When the power fails, a servo motor's shaft is held by a disc clamped between a fixed plate and a spring-loaded one with 245 N. It must hold at least 3.18 Nm, and at up to 5000 rpm it runs free in a total gap of 0.15 mm. Let z = 0 be the fixed plate's face and z = 3 mm the moving plate's when shut. The fixed plate is 2.3 mm thick with a 35 mm bore; the moving one has a 19 mm bore. Three posts round the disc come in to a radius of 25.9 mm. The disc slides on a steel hub with twelve straight teeth, 3 mm wide, 23 mm at the root and 26.6 at the tip, which reaches from z = −6.5 to 2.5 and tapers over its last 0.8 mm. The hub enters from the fixed plate's side, unseen by the fitter. Make 20,000 a year.

Torque grows with radius, so the friction ring lies as far out as the posts allow: 51 mm outside, 0.4 mm clear of them, and 42 inside. Inside the ring both faces are sunk 0.3 mm, so only the rim rubs. At a friction of 0.4 it holds 2 × 0.4 × 245 × 0.02325 = 4.6 Nm, and at 0.28 still 3.2.

The whole disc is fibre-filled phenolic, hot-pressed from a weighed charge. That makes lining and teeth in one piece, and light. The rim is then faced to 3 mm, because the gap is small.

Three millimetres are short for the teeth, so they run on through a 32 mm boss, 2.5 mm long, in the fixed plate's bore. About 3 mm of full teeth engage, and at 4.6 Nm their flanks see some 13 MPa. A cone at the boss's mouth leads the hub in. The teeth have 0.1 mm of play a side, so the disc can float.

The part in CadQuery (millimetres):

```python
"""Friction disc."""

from math import cos, hypot, radians, sin, sqrt, tan
import cadquery as cq

DISC_T = 3
DISC_D, LINING_BORE, DISC_RELIEF, DISC_BOSS_D, DISC_BOSS_L, DISC_DRAFT = 51, 42, 0.3, 32, 2.5, 0.6
SPLINES = 12
SPLINE_ROOT = 23
SPLINE_TIP = 26.6
SPLINE_W = 3
SPLINE_PLAY = 0.1


def lean(height, draft):
    return height * tan(radians(draft))


def spline_outline(play=0.0):
    """The brake hub's straight-sided teeth."""
    root, tip, side, corner = SPLINE_ROOT / 2 + play, SPLINE_TIP / 2 + play, SPLINE_W / 2 + play, 0.9 + play
    foot = sqrt(root**2 - side**2)
    bulge = corner * (1 - sqrt(0.5))
    pitch = 360 / SPLINES

    def turned(x, y, angle):
        a = radians(angle)
        return (x * cos(a) - y * sin(a), x * sin(a) + y * cos(a))

    outline = cq.Workplane("XY").moveTo(foot, -side)
    for i in range(SPLINES):
        a = i * pitch
        outline = (
            outline.lineTo(*turned(tip - corner, -side, a))
            .threePointArc(turned(tip - bulge, bulge - side, a), turned(tip, corner - side, a))
            .lineTo(*turned(tip, side - corner, a))
            .threePointArc(turned(tip - bulge, side - bulge, a), turned(tip - corner, side, a))
            .lineTo(*turned(foot, side, a))
            .threePointArc(turned(root, 0, a + pitch / 2), turned(foot, -side, a + pitch))
        )
    return outline.close()


stock = 0

low, high, lining, boss, back = -stock, DISC_T + stock, LINING_BORE / 2, DISC_BOSS_D / 2, DISC_T - DISC_RELIEF
section = [(SPLINE_ROOT / 2, 1.2 - DISC_BOSS_L), (SPLINE_TIP / 2 + 0.5, -DISC_BOSS_L), (boss, -DISC_BOSS_L), (boss + 0.3, DISC_RELIEF), (lining - DISC_RELIEF, DISC_RELIEF), (lining + stock, low),
           (DISC_D / 2, low), (DISC_D / 2, high), (lining + stock, high), (lining - DISC_RELIEF, back), (SPLINE_ROOT / 2, back)]
disc = cq.Workplane("XZ").polyline(section).close().revolve(360, (0, 0, 0), (0, 1, 0))

bore = cq.Solid.makeLoft(
    [spline_outline(SPLINE_PLAY + lean(back - z, DISC_DRAFT)).translate((0, 0, z)).val() for z in (-DISC_BOSS_L, back)],
    True,
)

result = disc.cut(cq.Workplane(obj=bore))
```
